Seal the electronics pocket in a robot's frame to IP67 against water spray and oil mist. A flat steel cover, 1.25 mm off the pocket's milled rim when tight, closes it. The rim is 9 mm wide.

Positions are x, z in mm from the robot's swing axis and sole.

- Rim outline, corner and rounding: (-400, 565, R40), (-392, 430, R60), (-335, 372, R60), (-190, 385, R70), (-122, 480, R70), (-122, 600, R25), (-165, 625, R25), (-315, 622, R40).
- M6 cover screws, each in a 20 mm round lug milled flush with the rim: (-384, 556), (-376, 440), (-325, 388), (-200, 400), (-138, 490), (-138, 590), (-250, 608).
- Six 11 mm push buttons pass through 12 mm holes in the cover at z 509, from x -364.5 in steps of 19.
- A 90 × 52 battery opening, centred at (-290, 429), must stay free. A hatch with its own gasket closes it from outside.

We need 1,500 a year.

Water can enter at the rim and round six moving buttons. One full sheet behind the cover can seal both, where a rim-only ring would need six more seals. Laid in loose, it would seal only the rim: nothing presses the sheet to the cover round the battery opening, so water that comes in past a cap would run down between the two, 48 mm from the button holes to the opening's edge, and into the pocket. So before it is fitted, the sheet is glued to the cover's back with an oil-proof contact adhesive, everywhere but within 2 mm of the cover's button holes. There a stencil keeps both faces free and clean: these buttons release the robot's brakes, and a cap that sticks down would let an arm fall. The adhesive is touch-dry when the faces meet, so none is squeezed toward the caps. It grips at once, so stepped pegs, 12 mm in the cover and 10.5 mm in the sheet, hold the button holes in line. From then on the sheet goes on and comes off with the cover.

The sheet is 1.5 mm NBR, which stands oil mist. In the 1.25 mm gap it is squeezed by a sixth.

The button holes are 10.5 mm on 11 mm caps, so the rubber closes round each cap with 0.25 mm of stretch a side and should still let it move. Whether that holds at IP67 is to be tested. So is whether every cap springs back, after a press and after the cover is pushed on, which drags the caps inward; this is tried with the brakes' supply off. The screw holes are 6.6 mm and only clear their M6 screws. The battery opening is cut to its full 90 × 52 mm with 4 mm corners.

Everything is a flat outline with plain holes, so a steel-rule die cuts the piece in one stroke. The die is cheap enough for 1,500 a year, and a mould would add nothing to a flat part.

CAD program (CadQuery, mm):

```python
"""Board gasket, drawn flat: its y is the brief's z, and its thickness runs along z, from the rim to the cover."""

import cadquery as cq

GASKET = 1.5
CLEAR_HOLE = {4: 4.5, 5: 5.5, 6: 6.6, 8: 9, 10: 11, 12: 13.5, 16: 17.5, 24: 25}
BOARD_BOX = [(-400, 565, 40), (-392, 430, 60), (-335, 372, 60), (-190, 385, 70), (-122, 480, 70), (-122, 600, 25), (-165, 625, 25), (-315, 622, 40)]
HATCH_AT = (-290, 429)
HATCH_WAY = (90, 52)
BRAKE_BOARD_AT = (-317, -205, 497)
BUTTON_PITCH = 19

BUTTONS = [((k - 2.5) * BUTTON_PITCH, 12) for k in range(6)]
BOARD_COVER_SCREWS = [(-384, 556), (-376, 440), (-325, 388), (-200, 400), (-138, 490), (-138, 590), (-250, 608)]
BUTTON = 11

buttons = [(BRAKE_BOARD_AT[0] + x, BRAKE_BOARD_AT[2] + y) for x, y in BUTTONS]

# The outline, each corner (x, y, radius) rounded to its own radius
piece = cq.Workplane("XY").polyline([(x, y) for x, y, _ in BOARD_BOX]).close().extrude(GASKET)
for x, y, radius in BOARD_BOX:
    piece = piece.edges(cq.selectors.NearestToPointSelector((x, y, GASKET / 2))).fillet(radius)

hatch = (
    cq.Workplane("XY")
    .box(*HATCH_WAY, 3 * GASKET)
    .edges("|Z")
    .fillet(4)
    .translate((*HATCH_AT, GASKET / 2))
)

# It backs the whole cover, and closes round the buttons.
# Glued to the cover's back, but not within 2 mm of the cover's button holes, where the caps must move freely
result = (
    piece.cut(hatch)
    .faces(">Z")
    .workplane(origin=(0, 0, GASKET))
    .pushPoints(BOARD_COVER_SCREWS)
    .hole(CLEAR_HOLE[6])
    .faces(">Z")
    .workplane(origin=(0, 0, GASKET))
    .pushPoints(buttons)
    .hole(BUTTON - 0.5)
)
```
